Each pole of a three-pole contactor has two stationary conductors, one on each side of the moving contact. Each takes a field wire or link at its outer end. Design this conductor; 24,000 are needed a year.

Measure y outward from the contactor's centre line, and heights from the seat it lies on.

- Seat: a straight channel, 12.35 mm wide at its floor, running outward from y = 19 to 48. Inside y = 19 the conductor overhangs an arc chamber.
- Contact rivet: shank 3 mm, head 6 mm, at y = 11 on the underside. The moving contact pushes it away from the seat with 2.4 N.
- Fixing: 2.9 mm tapping screw at y = 26.
- Terminal: M4 screw with a 9 mm square clamp plate at y = 42, tightened to 1.2 N·m. The seat has a relief hole there, 6.6 mm across and 7 mm deep.
- Moving parts fill the space out to y = 6. On the two outer poles a moving fin also passes beside the conductor, out to y = 10.5; its face is 6.7 mm from the conductor's lengthwise centre line.
- Current 9 A continuous.

The part is a flat strap, so it can be pierced, tapped and blanked from one strip in a progressive die. Brass C260 conducts well enough, takes a thread and stakes a rivet cleanly. Silver plating keeps the clamped joint's resistance low.

It is 12 mm wide, which leaves under 0.2 mm each side in the channel, so the channel walls stop it turning when the terminal is tightened. It runs from y = 7.5, where its end is 1.5 mm clear of the moving parts, to y = 47. On the outer poles its edge, 6 mm from its centre line, clears the fin by 0.7 mm.

At 2 mm thick the smallest section, beside the M4 thread, is (12 − 4) × 2 = 16 mm², or 0.6 A/mm² at 9 A. The contact force bends it about the fixing screw: 2.4 N × 15 mm = 36 N·mm, about 6 MPa across the 3.2 mm hole.

Two millimetres is short for an M4 thread. A collar 6 mm across is drawn 0.5 mm down into the relief hole and gives 2.5 mm of thread.

The part in build123d (millimetres):

```python
"""Fixed contact."""

from build123d import *

CUT = Mode.SUBTRACT
CENTRE = [(0, 0)]
DRAFT = 1
STRAP_T = 2
STRAP_W = 12
STRAP_FROM = 7.5
STRAP_TO = 47
TIP_Y = 11
FIXING_Y = 26
TERMINAL_Y = 42
TIP_D = 6
COLLAR_H = {3: 0.4, 4: 0.5}  # under each terminal's thread, by its size: as high as the hole's metal gives


def drafted(sketch, z0, z1, at=CENTRE, draft=DRAFT, mode=Mode.ADD):
    """Extrudes a sketch from z0 to z1, narrowing by the draft, at each place."""
    solid = Solid.extrude(sketch.face(), (0, 0, z1 - z0))
    if draft:
        sides = solid.faces().sort_by(Axis.Z)[1:-1]
        solid = solid.draft(sides, Plane.XY if z1 > z0 else Plane.YX, draft)
    with Locations(*at):
        add(Pos(0, 0, z0) * solid, mode=mode)


def slab(w, h, z0, z1, at=CENTRE, r=0, draft=DRAFT, mode=Mode.ADD):
    with BuildSketch() as plan:
        RectangleRounded(w, h, r) if r else Rectangle(w, h)
    drafted(plan.sketch, z0, z1, at, draft, mode)


def post(d, z0, z1, at=CENTRE, draft=DRAFT, mode=Mode.ADD):
    with BuildSketch() as plan:
        Circle(d / 2)
    drafted(plan.sketch, z0, z1, at, draft, mode)


def bore(d, z0, z1, at=CENTRE, draft=0):
    post(d, z0, z1, at, draft, CUT)


def tapped_collar(m, thickness, at):
    post(m + thickness, 0, -COLLAR_H[m], [at], draft=0)
    bore(m, -COLLAR_H[m], thickness, [at])


with BuildPart() as part:
    slab(STRAP_W, STRAP_TO - STRAP_FROM, 0, STRAP_T, [(0, (STRAP_TO + STRAP_FROM) / 2)], r=1.5, draft=0)
    bore(TIP_D / 2, 0, STRAP_T, [(0, TIP_Y)])
    bore(3.2, 0, STRAP_T, [(0, FIXING_Y)])
    tapped_collar(4, STRAP_T, (0, TERMINAL_Y))

result = part.part
```
